- Bolts a servo motor to its machine and carries the front bearing and shaft seal. Stations are mm behind the mounting face.
- Machine: 50 j6 pilot, up to 3 high; four M5 screws on a 70 circle, on the diagonals, put in from behind.
- Shaft: 12 diameter through the seal. A hub seats on its shoulder at station 0 and must touch nothing else.
- Lip seal 22 × 5, behind station 1.5.
- Bearing 28 × 8 at stations 10 to 18, free to slide, with a wave washer 1.5 high in front.
- Housing: face at 33.5, bore 60 by 5.5 deep, 65 square outside. Four M4 tie screws on a 68 circle, on the diagonals, reach station 26; a 2 mm dowel at radius 32.8, 53° anticlockwise from the right seen from behind, stands out 3.
- Winding head: 51.2 diameter, from station 33 rearward.
- Load: 280 N radial at the bearing, 3 N m.
- Splash-proof; 3000 a year.

A stepped, hollow body at 3000 a year suits gravity die casting in A356: the metal die forms neck, corners and pockets; the fits are turned, flats and corners milled.

The mounting screws decide the outside. Each corner is hollowed to 30.5 mm from the axis, which clears an 8.5 mm M5 head at radius 35 by 0.25 mm. The hollow ends at station 26.5, so an M5 × 12 goes in. Behind it, 7 mm of metal takes the tie screw threads.

Four cored pockets surround the bearing's boss and leave it on ribs at the diagonals, so the casting has no thick lump there. The seat is bored to G6 so that the outer ring can slide.

The pilot is hollow to 44 mm as far as station 1.5, which keeps a hub under 44 mm in diameter off seal and shield; a wider one would strike the pilot's rim. On the rear spigot, a groove leaves a 1.5 mm O-ring 1.15 mm, a squeeze of 23%.

The part in CadQuery (millimetres):

```python
"""Front shield."""

from math import copysign, cos, radians, sin, tan
import cadquery as cq

SQUARE = 65
LEAD = 0.5  # lead-in chamfer
EDGE = 0.3  # broken edge
DIAGONAL = 45
DRAFT, CAST_FILLET = 2, 1.5  # of faces that stay as cast
PILOT_D, PILOT_H = 50, 2.5
BOLT_CIRCLE, BOLT_HOLE = 70, 5.5
FLANGE_D, FLANGE_T = 84, 6.5
NECK_D, NECK_FILLET = 57.5, 1.5
SHOULDER_D, SHOULDER_Z, CONE_Z, COLLAR_Z = 74, 14, 26.5, 29.5
COVE_D, COVE_R = 35, 48  # hollow corners that let the mounting screws in
CORNER_D = 79.5
HUB_ROOM_D, SEAL_Z = 44, 1.5  # the pilot is hollow and the seal lies behind the shaft's shoulder, so a hub seats on the shaft alone
SEAL_D, SEAL_W = 22, 5
SHAFT_HOLE_D = 17
SPRING_Z = 8.5
HOLLOW_D, HOLLOW_Z = 55, 21  # room for the front winding head
CORED_R, CORED_W, CORED_SPAN, CORED_Z = 21.3, 6, 64, 9  # four cored pockets leave the bearing's boss on ribs
REGISTER_D, SPIGOT_L, SPIGOT_PLAY = 60, 5, 0.03
SPIGOT_D = REGISTER_D - SPIGOT_PLAY
GLAND_DEPTH = 1.15
GLAND_W = 2
GLAND_D = REGISTER_D - 2 * GLAND_DEPTH
DOWEL_R = 32.8
DOWEL_ANGLE = 53
DOWEL_HOLE, DOWEL_HOLE_DEPTH = 2.1, 4
TIE_THREAD = 4
TIE_R = 34
HOUSING_Z = 33.5
REAR_Z = 182
FRONT_BEARING = (12, 28, 8, 17.1)
FLOATING_SEAT_D = FRONT_BEARING[1] + 0.015  # G6: the front bearing slides under the wave washer


def polar(r, angle):
    return r * cos(radians(angle)), r * sin(radians(angle))


def circle_of(r, count, first=0):
    return [polar(r, first + k * 360 / count) for k in range(count)]


TIE_SPOTS = circle_of(TIE_R, 4, DIAGONAL)
BOLT_SPOTS = circle_of(BOLT_CIRCLE / 2, 4, DIAGONAL)
COVE_SPOTS = circle_of(COVE_R, 4, DIAGONAL)
DOWEL_SPOT = polar(DOWEL_R, DOWEL_ANGLE)


def turned(outline):
    """Revolves a closed outline of (diameter, z) about z."""
    return cq.Workplane("XZ").polyline([(d / 2, z) for d, z in outline]).close().revolve(360, (0, 0, 0), (0, 1, 0))


def dowel_hole(d, z, depth):
    """A blind hole at the dowel's spot from z, rearward if depth is positive."""
    hole = turned([(0, z), (d, z), (d, z + depth), (0, z + depth + copysign(0.3 * d, depth))])
    return hole.translate((*DOWEL_SPOT, 0))


def arc_slot(r, angles, width, z):
    """Outline of a slot along an arc about z, at height z."""
    first, last = angles
    middle = (first + last) / 2
    inner, outer = r - width / 2, r + width / 2
    return (
        cq.Workplane("XY", origin=(0, 0, z))
        .moveTo(*polar(inner, first))
        .threePointArc(polar(inner, middle), polar(inner, last))
        .tangentArcPoint(polar(outer, last), relative=False)
        .threePointArc(polar(outer, middle), polar(outer, first))
        .tangentArcPoint(polar(inner, first), relative=False)
        .close()
        .val()
    )


def gland(z):
    """Outline of an O-ring groove about z in a spigot, from its front edge."""
    return [(SPIGOT_D, z - GLAND_W / 2), (GLAND_D, z - GLAND_W / 2), (GLAND_D, z + GLAND_W / 2), (SPIGOT_D, z + GLAND_W / 2)]


FRONT_END_Z = HOUSING_Z + SPIGOT_L
FRONT_GLAND_Z = HOUSING_Z + SPIGOT_L / 2
SEAL_SEAT = [(HUB_ROOM_D + 2 * EDGE, -PILOT_H), (HUB_ROOM_D, EDGE - PILOT_H), (HUB_ROOM_D, SEAL_Z), (SEAL_D + 2 * LEAD, SEAL_Z), (SEAL_D, SEAL_Z + LEAD),
             (SEAL_D, SEAL_Z + SEAL_W), (SHAFT_HOLE_D, SEAL_Z + SEAL_W)]
FRONT_BORES = [(HOLLOW_D + 2 * EDGE, FRONT_END_Z), (HOLLOW_D, FRONT_END_Z - EDGE), (HOLLOW_D, HOLLOW_Z + 3), (HOLLOW_D - 6, HOLLOW_Z),
               (FLOATING_SEAT_D + 2 * LEAD, HOLLOW_Z), (FLOATING_SEAT_D, HOLLOW_Z - LEAD), (FLOATING_SEAT_D, SPRING_Z), (SHAFT_HOLE_D, SPRING_Z)]


def cored_pockets(z):
    """What the die's core leaves free round the front bearing's boss, from z forward; a rib stands on each diagonal."""
    outlines = [
        arc_slot(CORED_R, (-CORED_SPAN / 2, CORED_SPAN / 2), CORED_W + 2 * (level - HOLLOW_Z) * tan(radians(DRAFT)), level)
        for level in (CORED_Z, z)
    ]
    pocket = cq.Workplane(obj=cq.Solid.makeLoft(outlines, True)).faces("<Z").edges().fillet(CAST_FILLET)
    return [pocket.rotate((0, 0, 0), (0, 0, 1), k * 90) for k in range(4)]


shield = turned([(PILOT_D - 2 * LEAD, -PILOT_H), (PILOT_D, LEAD - PILOT_H), (PILOT_D, 0), (FLANGE_D, 0), (FLANGE_D, FLANGE_T),
                 (NECK_D, FLANGE_T), (NECK_D, SHOULDER_Z), (SHOULDER_D, SHOULDER_Z), (SHOULDER_D, CONE_Z), (CORNER_D, COLLAR_Z),
                 (CORNER_D, HOUSING_Z), (SPIGOT_D, HOUSING_Z), *gland(FRONT_GLAND_Z), (SPIGOT_D, FRONT_END_Z - LEAD),
                 (SPIGOT_D - 2 * LEAD, FRONT_END_Z), *FRONT_BORES, *SEAL_SEAT[::-1]])
shield = shield.edges("%CIRCLE").filter(lambda e: abs(e.radius() - NECK_D / 2) < 0.01).fillet(NECK_FILLET)
shield = shield.intersect(cq.Workplane("XY").box(SQUARE, SQUARE, 2 * REAR_Z))
for pocket in cored_pockets(HOLLOW_Z):
    shield = shield.cut(pocket)

coves = (
    cq.Workplane("XY", origin=(0, 0, CONE_Z))
    .pushPoints(COVE_SPOTS)
    .circle(COVE_D / 2)
    .extrude(-(CONE_Z - SHOULDER_Z + 1))
)
bolt_holes = cq.Workplane("XY").pushPoints(BOLT_SPOTS).circle(BOLT_HOLE / 2).extrude(FLANGE_T)
tie_holes = (  # tapped
    cq.Workplane("XY", origin=(0, 0, HOUSING_Z))
    .pushPoints(TIE_SPOTS)
    .circle(TIE_THREAD / 2)
    .extrude(-(HOUSING_Z - CONE_Z))
)
shield = (
    shield.cut(coves)
    .cut(bolt_holes)
    .cut(tie_holes)
    .cut(dowel_hole(DOWEL_HOLE, HOUSING_Z, -DOWEL_HOLE_DEPTH))
)

result = shield
```
